The part closes the underside of a duct robot's suction hood and holds the opening through which dust enters. It must come off for cleaning.

Datum: x forward from the body's front wall, y from the middle.
- The hood's lower rim lies 11 mm above the floor. It is 158 mm wide up to x 39.5, then 260 mm wide up to x 74.
- Bosses tapped M4 end level with the rim at (7.5, ±71.5) and (47, ±122.5).
- At the rim's height the tracks reach forward to x 9, between y 90 and 126 on both sides.
- The robot crosses 5 mm seams, so at least 6 mm must stay free under the part.
- Air: 35 l/s, entering at 18 m/s or more over a width of at least 220 mm.
- Loads: 50 N upward at the front edge, from obstacles; 0.2 bar of vacuum if the hood clogs.
- One per robot, 150 a year.

Both loads push the part up against the hood's rim. The screws therefore only hold it on, and a flat plate is enough. I use 4 mm of 6061, laser cut and painted, which leaves 7 mm above the floor.

The mouth is a slot of 250 x 7 mm, with an area of about 1,740 mm². At 35 l/s the air enters at 20 m/s, across nearly the whole hood. The slot lies in the middle of the wide front part.

Four M4 countersunk screws reach the bosses. The plate is thick enough to sink their heads fully, so nothing hangs below to catch on a seam.

The outline follows the rim at the front and sides. Behind the wide part it runs back in two corners to x 11, which leaves 2 mm to the tracks.

The part in CadQuery (millimetres):

```python
"""Hood sole. With its four screws out, the whole hood lies open for cleaning.

x runs forward from the robot's middle, 102 behind the body's front wall; z = 0 is the sole's underside.
"""

import cadquery as cq

RIGHT, LEFT = -1, 1
SIDES = (RIGHT, LEFT)
CLEAR = {2.5: 2.7, 3: 3.4, 4: 4.5, 5: 5.3, 6: 6.4}  # clearance holes
SINK = {3: 6.5, 4: 8.6}  # DIN 74 A countersinks, in which DIN 965 heads lie 0.1 under the face
TUB_HALF = 102
HOOD_HALF = 130
HOOD_BACK = 141.5
HOOD_FRONT = 176
NECK_HALF = 79
SOLE_T = 4
SOLE_CORNER = (113, 104)
WALL_T = 2.5
MOUTH_W = 7
SOLE_BOSS_D = 10

SOLE_SCREWS = [(x + WALL_T + SOLE_BOSS_D / 2, s * (y - WALL_T - SOLE_BOSS_D / 2))
               for x, y in ((TUB_HALF, NECK_HALF), (HOOD_BACK, HOOD_HALF)) for s in SIDES]  # in the wall's corners

half = [(TUB_HALF, NECK_HALF), (SOLE_CORNER[0], NECK_HALF + 6), SOLE_CORNER, (HOOD_BACK, HOOD_HALF), (HOOD_FRONT, HOOD_HALF)]
sole = (
    cq.Workplane("XY")
    .polyline([(x, -y) for x, y in half] + half[::-1])
    .close()
    .extrude(SOLE_T)
    .edges("|Z except (<X or >X)")
    .fillet(4)
    .edges("|Z and (<X or >X)")
    .fillet(1)
)

# the mouth
mouth = (
    cq.Workplane("XY")
    .pushPoints([((HOOD_BACK + HOOD_FRONT) / 2, 0)])
    .slot2D(2 * HOOD_HALF - 10, MOUTH_W, 90)
    .extrude(SOLE_T)
)
sole = sole.cut(mouth)

sole = (
    sole.faces("<Z")
    .workplane(origin=(0, 0, 0))
    .pushPoints(SOLE_SCREWS)
    .cskHole(CLEAR[4], SINK[4], 90)
)

result = sole
```
